Cameras and lamps stand in one column in a robot's mast, behind a common clear window. We need a screen that keeps lamp light off the lenses and carries the window.

x is measured from the mast's middle, z from the floor. The screen lies on two aluminium lips with M4 threads at x = ±84, z = 300, 760, 1,220 and 1,680. Cover standoffs, 7.1 mm thick, pass through at x = ±84, z = 260, 545, 830, 900, 1,250 and 1,630.

Seven cameras with 30 mm lenses pivot 48 mm behind the screen, at z = 320 to 1,640 in steps of 220. From the bottom they tilt -18, -12, -8, 0, 0, 0 and 10°. Two rangers look out at z = 265 and 1,585. Lamp boards, 46 mm high, sit 100 mm above the first six cameras.

The window is 156 × 1,466 mm, weighs 0.8 kg and sticks on by a 7 mm edge tape. 200 a year.

A flat sheet does both jobs. I take 1.2 mm 5052 aluminium, laser-cut and anodised black: it grows with the lips it is screwed to, reflects little, and weighs about 0.7 kg.

The sheet is 188 × 1,480 mm. Each camera gets a 40 mm hole, centred where its tilted axis crosses the sheet. For the lowest that is 48 × tan 18° = 16 mm below the pivot; a hole level with the pivot would cut into the view.

Lamp openings are 136 × 72 mm, which leaves 13 mm above and below the board for the light to spread. Their width stops at x = ±68, so the window's tape, from ±71 to ±78, has an unbroken track down both sides. The screws at ±84 stay outside the window.

Rangers look through 28 mm holes, and 8 mm holes clear the standoffs.

CAD program (OpenSCAD, mm):

```openscad
// Baffle.

$fn = 96;

WINDOW_Z = [240, 1690];
SPINE_HALF = 100;
SPINE_FACE = 270;
LIP_X = 84;
CAMERA_Z = 320;
CAMERA_PITCH = 220;
CAMERA_Y = 222;
CAMERA_TILTS = [-18, -12, -8, 0, 0, 0, 10];
CAMERAS = [for (k = [0:6]) CAMERA_Z + k * CAMERA_PITCH];
LIGHTS = [for (k = [0:5]) CAMERAS[k] + 100];
RANGERS = [265, 1585];
BAFFLE_T = 1.2;
LIGHT_OPENING = [136, 72, 8];
CLEAR_M4 = 4.5;

// Hole centres, in x and z
LOWER_SCREWS = [for (s = [-1, 1], z = [260, 545, 830]) [s * LIP_X, z]];
UPPER_SCREWS = [for (s = [-1, 1], z = [900, 1250, 1630]) [s * LIP_X, z]];
FACE_SCREWS = concat(LOWER_SCREWS, UPPER_SCREWS);
BAFFLE_SCREWS = [for (s = [-1, 1], z = [300, 760, 1220, 1680]) [s * LIP_X, z]];
CAMERA_HOLES = [for (k = [0:6]) [0, CAMERAS[k] + (SPINE_FACE - CAMERA_Y) * tan(CAMERA_TILTS[k])]];
RANGER_HOLES = [for (z = RANGERS) [0, z]];

module drill(sites, d) {
    for (at = sites)
        translate(at) circle(d = d);
}

module rounded(w, h, r, at = [0, 0]) {
    translate(at)
        offset(r = r)
            square([w - 2 * r, h - 2 * r], center = true);
}

// Extrudes a shape drawn in x and z.
module along_y(y0, y1) {
    translate([0, y1, 0])
        rotate([90, 0, 0])
            linear_extrude(height = y1 - y0)
                children();
}

module baffle() {
    along_y(SPINE_FACE, SPINE_FACE + BAFFLE_T)
        difference() {
            rounded(2 * SPINE_HALF - 12, WINDOW_Z[1] - WINDOW_Z[0] + 30, 6,
                    [0, (WINDOW_Z[0] + WINDOW_Z[1]) / 2]);
            for (z = LIGHTS)
                rounded(LIGHT_OPENING[0], LIGHT_OPENING[1], LIGHT_OPENING[2], [0, z]);
            drill(CAMERA_HOLES, 40);
            drill(RANGER_HOLES, 28);
            drill(BAFFLE_SCREWS, CLEAR_M4);
            drill(FACE_SCREWS, 8);
        }
}

baffle();
```
